A robotic finger stands on this part, and the two lines that move it pass through it to a motor behind. Origin: the finger's axis on the mounting plate; x is the curl's side, y points to the motor.

- Finger: a flange 24 mm across and 1.5 mm thick, its top face at z = 40. A 2.8 mm peg, 2.5 mm long, sits under it at x = −8. A 2.2 mm tapping screw holds it from below on the axis; the head is 4.2 mm.
- Lines: 0.3 mm nylon, leaving the flange downward at x = ±3.4. They go out toward +y near x = 8.5 and −7.5, then up to the motor's arm. No bend under 4 mm radius; 25 N at a stall.
- The lines must be easy to see and thread.
- Plate: M2.5 threads at (0, ±22), 3 mm peg holes at (−15, −15) and (15, 15), a 6 mm driver hole on the axis.
- The motor's mount starts at y = 28.
- Wet at times. Yearly need: 20.

Curved line guides inside a small open frame suit resin printing, and clear resin shows the lines. The stand is printed upright.

It is 35 mm square and 40 mm high, with 4.5 mm corner posts. A 10 mm high storey under the 4 mm top is open at the front and both sides, for tweezers; it is too low for a fingertip. Its 4.5 mm rear wall carries two eyelets that flare at 4 mm radius. Under the seat, each line turns round a grooved saddle of the same radius.

The seat is 24.4 mm wide and 1.5 mm deep, and it alone centres the flange. The peg only sets the direction, so it gets a slot of 3.2 × 4 mm that points at the axis. A 6 mm hole in that storey's floor lets the driver through.

A stall pulls 25 N at 34.5 mm height, or 860 N mm. The front screw, 39.5 mm from the rear edge, takes 22 N of it through a 3 mm ear.

The model, in build123d:

```python
"""Stand."""

import functools
import math
from build123d import *

CHANNEL_X = 3.4
FLANGE_T = 1.5
FLANGE_PEG = (-8, 0)  # clocks the finger in its seat
SEAT_HOLE_D = 2.6
STAND_W, STAND_TOP_T, POST_W, WINDOW_H, STAND_EDGE = 35, 4, 4.5, 10, 0.4
STAND_H, STAND_FLOOR_T, REAR_WALL_T = 40, 3, 4.5
SEAT_D, SEAT_LEAD_IN = 24.4, 0.3
PEG_SLOT_W, PEG_SLOT_L = 3.2, 4  # the seat centres the flange, so its peg stands in a slot that points at the axis
GUIDE_R, GUIDE_HOLE_D, SADDLE_W, SADDLE_ARC, TRUMPET_ARC = 4, 1.2, 2.4, 120, 60
BEND_EYELET, STRETCH_EYELET = 8.5, -7.5  # placed so that the taut wires clear the servo
DRIVER_HOLE_D = 6  # through the plate and the stand's floor, to the finger's screw
STAND_SCREWS, STAND_PEGS = [(0, -22), (0, 22)], [(-15, -15), (15, 15)]
WIRE_D = 0.3
EAR_W = 8
EAR_T = 3
PEG_D = 2.8
PEG_H = 2.5
PEG_LEAD_IN = 0.5
FIXING_HOLE_D = 2.9
GUIDES = [(CHANNEL_X, BEND_EYELET), (-CHANNEL_X, STRETCH_EYELET)]
UP = (Align.CENTER, Align.CENTER, Align.MIN)
DOWN = (Align.CENTER, Align.CENTER, Align.MAX)
ALONG_Y = (90, 0, 0)


def pegs(places):
    with BuildPart() as locators:
        with Locations(*places):
            Cylinder(PEG_D / 2, PEG_H, align=DOWN)
        chamfer(locators.edges().group_by(Axis.Z)[0], PEG_LEAD_IN)
    return locators.part


def guide(x, eyelet):
    """Where a wire leaves the flange, measured from the stand's top, with x toward its eyelet; and how far it is to the eyelet's throat."""
    run = Vector(eyelet - x, STAND_W / 2 - REAR_WALL_T / 2)
    return Pos(x, 0, -FLANGE_T) * Rot(0, 0, math.degrees(math.atan2(run.Y, run.X))), run.length - GUIDE_R * math.tan(math.radians(TRUMPET_ARC / 4))


@functools.cache
def saddle():
    """The saddle, and the groove that leads a wire down from the origin and round it toward +x."""
    path_r = GUIDE_R + (GUIDE_HOLE_D - WIRE_D) / 2
    with BuildPart() as rib:
        with Locations((GUIDE_R, 0)):
            Cylinder(path_r, SADDLE_W, rotation=ALONG_Y)
        split(bisect_by=Plane.XY.offset(FLANGE_T - STAND_TOP_T), keep=Keep.BOTTOM)
    with BuildPart() as groove:
        with BuildSketch():
            with Locations((GUIDE_R - path_r, 0)):
                Circle(GUIDE_HOLE_D / 2)
        revolve(axis=Axis((GUIDE_R, 0, 0), (0, -1, 0)), revolution_arc=SADDLE_ARC)
    return rib.part, groove.part


@functools.cache
def trumpet():
    """An eyelet along x with its throat at the origin; it flares both ways, far out and a little in."""
    with BuildPart() as eyelet:
        with BuildSketch():
            with BuildLine():
                flare = CenterArc((0, GUIDE_R + GUIDE_HOLE_D / 2), GUIDE_R, -90 - TRUMPET_ARC / 2, 1.5 * TRUMPET_ARC)
                inner, outer = flare @ 0, flare @ 1
                Polyline(outer, (REAR_WALL_T, outer.Y), (REAR_WALL_T, 0), (inner.X, 0), inner)
            make_face()
        revolve(axis=Axis.X)
    return eyelet.part


window = STAND_W - 2 * POST_W
ceiling = STAND_H - STAND_TOP_T
floor = ceiling - WINDOW_H
cellar = floor - STAND_FLOOR_T - EAR_T
with BuildPart() as stand:
    Box(STAND_W, STAND_W, STAND_H, align=UP)
    fillet(stand.edges().filter_by(Axis.Z) + stand.edges().group_by(Axis.Z)[-1], STAND_EDGE)
    with Locations((0, 0, floor)):  # the upper storey is open to the front and both sides
        Box(STAND_W + 2, window, WINDOW_H, align=UP, mode=Mode.SUBTRACT)
        with Locations((0, -REAR_WALL_T)):
            Box(window, STAND_W, WINDOW_H, align=UP, mode=Mode.SUBTRACT)
    with Locations((0, 0, EAR_T)):  # lower storey
        Box(STAND_W + 2, window, cellar, align=UP, mode=Mode.SUBTRACT)
        Box(window, STAND_W + 2, cellar, align=UP, mode=Mode.SUBTRACT)
    with BuildSketch():
        SlotCenterToCenter(math.dist(*STAND_SCREWS), EAR_W, rotation=90)
        with Locations(*STAND_SCREWS):
            Circle(FIXING_HOLE_D / 2, mode=Mode.SUBTRACT)
    extrude(amount=EAR_T)
    Cylinder(window / 2, EAR_T, align=UP, mode=Mode.SUBTRACT)
    add(pegs(STAND_PEGS))
    with Locations((0, 0, STAND_H)):
        Hole(SEAT_D / 2, FLANGE_T)
    chamfer(stand.faces().sort_by(Axis.Z)[-1].inner_wires()[0].edges(), SEAT_LEAD_IN)
    with Locations((0, 0, STAND_H - FLANGE_T)):
        Hole(SEAT_HOLE_D / 2, STAND_TOP_T)
    with BuildSketch(Plane.XY.offset(STAND_H - FLANGE_T)):
        with Locations(FLANGE_PEG):
            SlotOverall(PEG_SLOT_L, PEG_SLOT_W)
    extrude(amount=-STAND_TOP_T, mode=Mode.SUBTRACT)
    chamfer(stand.edges(Select.LAST).group_by(Axis.Z)[-1], SEAT_LEAD_IN)
    with Locations((0, 0, floor)):
        Hole(DRIVER_HOLE_D / 2, STAND_FLOOR_T)
    rib, groove = saddle()
    for x, eyelet in GUIDES:
        place, throat = guide(x, eyelet)
        with Locations(Pos(0, 0, STAND_H) * place):
            add(rib)
            add(groove, mode=Mode.SUBTRACT)
            with Locations((throat, 0, (WIRE_D - GUIDE_HOLE_D) / 2 - GUIDE_R)):
                add(trumpet(), mode=Mode.SUBTRACT)

result = stand.part
```
